The 30 kW motor of a granulator stands on a base of two solid beams, 786 mm long, 80 mm wide and 40 mm high, and this part ties their ends together. From the front edge of the front beam, the beams lie at 0 to 80 and 175 to 255 mm; two rails already join them on top, 41 and 346 mm from their left ends, and each beam is screwed down onto a support arm 13 mm from either end. Only 7 mm is free between the front beam's ends and the machine's side plates, the beams must lie flat on the arms, 80 pieces are needed a year, and one of each pair also takes a 16 mm snap-in plug, 115 mm from the datum.

The rails hold the beams together near the left, but the right ends stick out 410 mm past the last rail. Left loose, they could move during welding, and their screw holes would miss the arms. A plate across each pair of ends fixes the spacing.

It is laser-cut from 6 mm S235, which leaves 1 mm to the side plate, and is welded on and zinc-plated with the base. Its height is 40 mm, the same as the beams'. Anything deeper would stand on the arms and lift the beams off them.

The plate is 320 mm long and runs 65 mm past the rear beam. It has the 16 mm hole for the plug and a window of 100 x 20 mm. Both ends use the same piece, so the hole is in each, though only one is plugged.

The model, in OpenSCAD:

```openscad
// Base end. The origin is the centre of the plug's hole, 115 mm behind the front edge of the front beam.
// U runs rearward along the plate, and that edge lies at U = 660.

$fn = 96;

BASE_H = 40;  // of arms, beams and rails alike
BASE_END_U = [660, 980];
BASE_END_T = 6;
BASE_WINDOW_U = 895;
BASE_WINDOW = [100, 20];
PLUG_U = 775;
PLUG_D = 16;
END_R = 2;
WINDOW_R = 3;
eps = 0.01;

module rounded_rectangle(size, r) {
    offset(r) square([size[0] - 2 * r, size[1] - 2 * r], center = true);
}

difference() {
    translate([(BASE_END_U[0] + BASE_END_U[1]) / 2 - PLUG_U, 0, 0])
        linear_extrude(BASE_END_T)
            rounded_rectangle([BASE_END_U[1] - BASE_END_U[0], BASE_H], END_R);

    translate([0, 0, -eps])
        linear_extrude(BASE_END_T + 2 * eps) {
            translate([BASE_WINDOW_U - PLUG_U, 0])
                rounded_rectangle(BASE_WINDOW, WINDOW_R);
            circle(d = PLUG_D);
        }
}
```
